Fine wood dust must stay out of the front bearings of a 24,000 rpm router spindle, and their outer rings must be held in the nose. One cover does both. Distances are from the nose's front face, rearward.

- **Nose:** a recess 99 mm across and 8.05 mm deep, with eight M3 threads on 89 mm. Seal air arrives through two 8 mm holes in its floor, opposite each other on 82 mm, midway between screws.
- **Bearing:** 68 mm outside, front face at about 16 mm. This depth varies with each bearing pair. Press on the outer ring only, outside 61 mm diameter, with 0.05 mm of nip.
- **Turning parts:** a flinger, 54 mm across, from 8.5 mm in front of the face to 4 mm behind it; then a nut, 60 mm across to 13 mm and 48 mm to 16 mm. Keep 0.5 mm clear of both.

Seal air is estimated at 60 l/min, still to be tested. Each tool release pushes the bearings forward with 160 N. Yearly need: 1,500.

The cover is a round part with close running gaps, so it is turned, in stainless 303. That needs no coating, which would change the fitted length.

- **Clamping:** a 67.9 mm spigot reaches the outer ring. It stands 8 mm behind the flange, while the depth is about 7.95 mm, which gives the 0.05 mm nip. Since the depth varies, the spigot starts longer and is ground to each measured pair. That takes a skilled fitter.
- **Labyrinth:** the bore is 55 mm round the flinger and 61 mm round the nut, with a shoulder between them. The air gap is 0.5 mm throughout and turns two corners. At the flinger, 60 l/min leaves through π × 54.5 × 0.5 = 86 mm², or at about 12 m/s.
- **Front cone:** it stands 3 mm proud and lengthens the gap round the flinger from 3.5 to 6.5 mm.
- **Air feed:** a 6.35 mm slot across the rear joins both holes in the nose to the inside of the spigot.
- **Screws:** the heads are sunk 3.3 mm, below the face.

CAD program (FreeCAD, mm):

```python
"""Seal cover."""

from math import cos, radians, sin

import FreeCAD as App
import Part
from FreeCAD import Vector

NOSE_AT = 9
SEAL_D, SEAL_T, SEAL_PCD, CONE_D, CONE_H = 99, 8, 89, 74, 3
FLINGER_AT, FLINGER_D, FLINGER_L = 0.5, 54, 12.5
LOCKNUT_D = 60
LOCKNUT_L = 12
LABYRINTH = 0.5
FRONT_D = 68
BYPASS_PCD, AIR_SLOT_W, AIR_SLOT_DEPTH = 82, 6.35, 2  # seal air goes round the bearings
LOCKNUT_AT = FLINGER_AT + FLINGER_L
FRONT_AT = LOCKNUT_AT + LOCKNUT_L
SLIDE_PLAY = 0.1
BEVEL = 0.4


def ring_of(pcd, count):
    return [(pcd / 2 * cos(a), pcd / 2 * sin(a)) for a in (radians(360 * k / count) for k in range(count))]


SEAL_SCREWS = ring_of(SEAL_PCD, 8)
M3_SINK = 3.3


def turned(*corners):
    """Revolves a half section whose corners are (diameter, z)."""
    points = [Vector(d / 2, 0, z) for d, z in corners]
    half = Part.Face(Part.makePolygon(points + points[:1]))
    return half.revolve(Vector(0, 0, 0), Vector(0, 0, 1), 360)


def slot(length, width, height):
    """A slot along X, centred on the origin; length is between the centres of its ends."""
    x, r = length / 2, width / 2
    outline = Part.Wire([
        Part.LineSegment(Vector(-x, -r, 0), Vector(x, -r, 0)).toShape(),
        Part.Arc(Vector(x, -r, 0), Vector(x + r, 0, 0), Vector(x, r, 0)).toShape(),
        Part.LineSegment(Vector(x, r, 0), Vector(-x, r, 0)).toShape(),
        Part.Arc(Vector(-x, r, 0), Vector(-x - r, 0, 0), Vector(-x, -r, 0)).toShape()])
    return Part.Face(outline).extrude(Vector(0, 0, height))


end = FRONT_AT - NOSE_AT
seal_d = SEAL_D - 0.2
front_d = FRONT_D - SLIDE_PLAY
flinger_bore = FLINGER_D + 2 * LABYRINTH
locknut_bore = LOCKNUT_D + 2 * LABYRINTH
locknut_floor = LOCKNUT_AT - NOSE_AT - LABYRINTH

cover = turned(
    (flinger_bore, -CONE_H),
    (CONE_D - CONE_H, -CONE_H),
    (CONE_D, 0),
    (seal_d - 2 * BEVEL, 0),
    (seal_d, BEVEL),
    (seal_d, SEAL_T),
    (front_d, SEAL_T),
    (front_d, end - BEVEL),
    (front_d - 2 * BEVEL, end),  # clamps the outer rings
    (locknut_bore, end),
    (locknut_bore, locknut_floor),
    (flinger_bore, locknut_floor))

air_slot = slot(BYPASS_PCD, AIR_SLOT_W, end)
air_slot.Placement = App.Placement(
    Vector(0, 0, SEAL_T - AIR_SLOT_DEPTH), App.Rotation(Vector(0, 0, 1), 22.5))
cover = cover.cut(air_slot)

for x, y in SEAL_SCREWS:
    cover = cover.cut(Part.makeCylinder(3.4 / 2, SEAL_T + 1, Vector(x, y, 0)))
    cover = cover.cut(Part.makeCylinder(6 / 2, M3_SINK, Vector(x, y, 0)))

result = cover.removeSplitter()
Part.show(result)
```
